A welding robot carries its wire feeder on a small bracket behind the elbow. You design the bracket's standing member, which joins the feeder's table to the elbow housing.

Datum is the middle of four M8 threads in the housing's vertical pad, at 22 mm to each side and 32 mm up and down. The pad reaches 46 mm above and below that point, 36 mm to the right and 42 mm to the left. The table, 4 mm steel, lies level with its underside 86 mm above the datum and spreads beyond you on every side. A 4 mm rib meets your rear face near the middle and braces the table. One of the feeder's M8 lock nuts, 13 mm across flats, sits under the table 28 mm to the right of the datum and 15 mm behind the pad.

Feeder and table weigh 7 kg, with their centre of gravity 160 mm above the datum and 80 mm behind the pad. Allow 5 g in any direction, because the elbow swings fast and also turns upside down. Spatter and dust are normal. 300 a year.

Five g on 7 kg is about 350 N. The section to watch is the upper row of screw holes, 128 mm below the centre of gravity. I take a 6 mm plate, 82 mm wide; less two 9 mm holes, 64 mm remain, with a section modulus of 64 × 6²/6 = 384 mm³. The worst lever is √(128² + 77²) = 149 mm: 350 × 149 / 384 = 136 MPa, below S235's yield even without the rib.

The plate is 134 mm high. It starts 48 mm below the datum and ends at 86 mm, where its straight top edge meets the table for a fillet weld, along the full width in front. At the rear the bead stops 16 mm to the right of the datum, because the feeder's nut leaves at most 2.5 mm beside the plate. Less the rib, 52 mm of rear bead remain; even without the rib's help they carry 350 × 107 / 6 = 6.2 kN, which is 40 MPa on a 3 mm throat. The lower corners are rounded by 4 mm.

S235 is cheap and welds without preheating. A flat laser-cut blank needs no bending and no tool. It is tumbled to take off the burr, then painted together with the finished bracket, so the welds are covered too.

CAD program (FreeCAD, mm):

```python
"""Feeder upright. The datum, midway between the four threads on the pad's face, lies at x -85, y -34, z 0; x points into the housing, z up, and -y to the right."""

import FreeCAD as App
import Part
from FreeCAD import Vector

X = Vector(1, 0, 0)
CLEARANCE = {8: 9}

FEEDER_PAD_X = -85
TABLE_Z = 90
TABLE_T = 4
UPRIGHT_T = 6
UPRIGHT = ((-76, -48), (6, -48), (6, TABLE_Z - TABLE_T), (-76, TABLE_Z - TABLE_T))
CORNER_R = 4
UPRIGHT_SCREWS = [Vector(FEEDER_PAD_X, y, z) for y in (-56, -12) for z in (-32, 32)]

corners = [Vector(FEEDER_PAD_X, y, z) for y, z in UPRIGHT]
upright = Part.Face(Part.makePolygon(corners + corners[:1])).extrude(X * -UPRIGHT_T)

# The two lower corners are rounded
lower = [e for e in upright.Edges
         if abs(e.CenterOfMass.z - UPRIGHT[0][1]) < 0.01 and abs(e.BoundBox.XLength - UPRIGHT_T) < 0.01]
upright = upright.makeFillet(CORNER_R, lower)

# Clearance holes
holes = [Part.makeCylinder(CLEARANCE[8] / 2, UPRIGHT_T + 2, p + X, -X) for p in UPRIGHT_SCREWS]
upright = upright.cut(holes)

result = upright
Part.show(result)
```
